Design the guide on which a robot's sprung drive wheel moves up and down; each wheel has two, 88 mm apart, which makes 240 a year. Heights count from the top of the 8 mm chassis plate, which has a reamed 9 mm hole for each guide. A bronze bush of 12 mm bore and 40 mm length slides on it, with its top flange at 52 mm in normal running. The flange may rise 10 mm and must then be stopped. A spring of 20 mm outside and 16.4 mm inside diameter stands on the flange and has to be held at 52 mm length, where it presses with 60 N. The wheel touches the floor 40 mm to one side of the guides. If the robot leans on one wheel, that wheel takes 670 N. The guide goes in from above.

One turned piece does four jobs, each with its own diameter. A spigot of 8.97 mm centres it in the plate. The 11.92 mm journal runs in the bush with 0.08 mm of play. At 62 mm it steps out to 14.9 mm: this shoulder stops the flange after 10 mm, and the thicker length keeps the spring straight with 0.75 mm all round. A 21 mm head at 104 mm holds the spring down.

The diameters grow upward, so the post drops through spring and bush, and one M6 screw from below clamps it. The worst load bends each post with 670 × 0.040 / 2 = 13.4 N m. At the foot, hollowed by the M6 hole, the section modulus is 139 mm³, so the stress is 96 MPa. C45 takes that with room to spare.

CAD program (FreeCAD, mm):

```python
"""Wheel post."""

import FreeCAD as App
import Part
from FreeCAD import Vector

CHASSIS_Z = 62
CHASSIS_T = 8
FLOOR_Z = CHASSIS_Z + CHASSIS_T
CARRIER_Z = (82, 120)
POST_D = 12
SPIGOT_D = 9
SPIGOT_L = 4
BUSH_FLANGE = (22, 2)
SPRING_FOOT, SPRING_TOP, WHEEL_TRAVEL = CARRIER_Z[1] + BUSH_FLANGE[1], 174, (FLOOR_Z - CARRIER_Z[0], 10)
SPRING_D = 20
SPRING_WIRE = 1.8
LEAD_IN = 0.4
Z = Vector(0, 0, 1)


def bore(d, mouth, depth):
    """A blind hole that goes up from its mouth and ends in the drill's point."""
    hole = Part.makeCylinder(d / 2, depth, mouth, Z)
    return hole.fuse(Part.makeCone(d * 0.4, 0, d * 0.24, mouth + Z * depth, Z))


def turned(*profile):
    """A body of revolution about z, through (radius, z)."""
    points = [Vector(r, 0, z) for r, z in profile]
    return Part.Face(Part.makePolygon(points + points[:1])).revolve(Vector(0, 0, 0), Z, 360)


def post_profile():
    """Spigot, journal, stop shoulder, spring guide and head, as (radius, z) from the foot."""
    stop, head = SPRING_FOOT + WHEEL_TRAVEL[1] - FLOOR_Z, SPRING_TOP - FLOOR_Z
    spigot, journal, guide, rim = SPIGOT_D / 2 - 0.015, POST_D / 2 - 0.04, SPRING_D / 2 - SPRING_WIRE - 0.75, SPRING_D / 2 + 0.5
    return [(spigot - LEAD_IN, -SPIGOT_L), (spigot, LEAD_IN - SPIGOT_L), (spigot, 0), (journal - 0.2, 0), (journal, 0.6), (journal, stop), (guide, stop), (guide, head), (rim, head), (rim, head + 3.5), (rim - 0.5, head + 4)]


post = turned((0, -SPIGOT_L), *post_profile(), (0, post_profile()[-1][1]))
post = post.cut(bore(6, Vector(0, 0, -SPIGOT_L), 18))

result = post
Part.show(result)
```
